The two blades of a drone's folding propeller swing on posts that stand on a hub. This part closes the hub from above, keeps the blades on and steadies the posts' tops.

Datum: the motor's axis, with z = 0 on top of the hub's two spacers.
- Posts: 3.2 mm across at x = ±7.5, reaching z = 1.3.
- Spacers: 4.2 mm across at y = ±3.4, with 2.2 mm holes. Below them the motor has M2 threads that start at z = -4.5 and are 2.6 mm deep; use at least 2 mm of them.
- Blade roots: 6.8 mm across and 2.8 mm high, in the 3.0 mm below z = 0. They must swing freely.
- Load: at 11,400 rpm each blade pulls outward with about 60 N, of which this part takes half.
- It must be balanced about the axis.
- Annual quantity: 240,000.

Thirty newtons on each post, at speed and for many flights, ask for a strong plastic, so this is a glass-filled nylon moulding.

It is a flat plate 1.5 mm thick, about 20 mm long and 13 mm wide, the same on both sides of the axis for balance. It is widest at the screws and narrows toward the posts, which keeps mass close to the axis.

The post holes are 3.3 mm, a close fit on 3.2, so the plate shares the pull. Beside each hole 2 x 1.7 x 1.5 = 5 mm² remain, which gives 30/5 = 6 MPa. Outward of the hole only 0.9 mm is left, so the cap has to be proved by spinning it at full throttle. The plate covers most of each blade root, so a blade cannot climb off its post.

Two M2 x 8 screws pass through 2.2 mm holes, the plate and the spacers, and reach 2 mm into the motor's thread. The upper edge has a 0.4 mm chamfer. There is also a 2.1 mm hole in the middle.

CAD program (FreeCAD, mm):

```python
"""Hub cap."""

import math
import FreeCAD as App
import Part
from FreeCAD import Vector

MOTOR_SHAFT_D = 2
PROP_SCREW_Y = 3.4
HUB_T = 1.5
PIVOT_X = 7.5
PIVOT_D = 3.2
ROOT_R = 3.4


def both(half):
    """The corners of a half outline and of its mirror image."""
    return [*half, *[(-p[0], *p[1:]) for p in reversed(half) if p[0]]]


def pairs(*spots):
    return [(side * x, y) for x, y in spots for side in (1, -1)]


def outline(corners):
    """A face through the corners (x, y, radius), given counterclockwise."""
    points = [Vector(x, y, 0) for x, y, r in corners]
    ends = []
    for k, (x, y, r) in enumerate(corners):
        come = (points[k] - points[k - 1]).normalize()
        go = (points[(k + 1) % len(points)] - points[k]).normalize()
        middle = (come + go).normalize()
        inward = Vector(-middle.y, middle.x, 0)
        cosine = middle.dot(come)
        reach = r * math.sqrt(1 - cosine ** 2) / cosine
        ends.append((points[k] - come * reach, points[k] + inward * (r / cosine - r), points[k] + go * reach))
    edges = []
    for before, (start, middle, end) in zip(ends[-1:] + ends[:-1], ends):
        edges.append(Part.LineSegment(before[2], start).toShape())
        edges.append(Part.Arc(start, middle, end).toShape())
    return Part.Face(Part.Wire(edges))


def hole(spots, d, start, end):
    return [Part.makeCylinder(d / 2, end - start, Vector(x, y, start)) for x, y in spots]


def hub_plate():
    return outline(both([(0, -PROP_SCREW_Y - 3.6, 5), (PIVOT_X + ROOT_R + 3.6, 0, ROOT_R), (0, PROP_SCREW_Y + 3.6, 5)]))


cap = hub_plate().extrude(Vector(0, 0, HUB_T))
top_edges = [e for e in cap.Edges if e.BoundBox.ZMin > HUB_T - 0.01]
cap = cap.makeChamfer(0.4, top_edges)

holes = hole([(0, PROP_SCREW_Y), (0, -PROP_SCREW_Y)], 2 * 1.1, 0, HUB_T)
holes += hole([(0, 0)], MOTOR_SHAFT_D + 2 * 0.03, 0, HUB_T)
holes += hole(pairs((PIVOT_X, 0)), PIVOT_D + 0.1, 0, HUB_T)
cap = cap.cut(holes)

result = cap
Part.show(result)
```
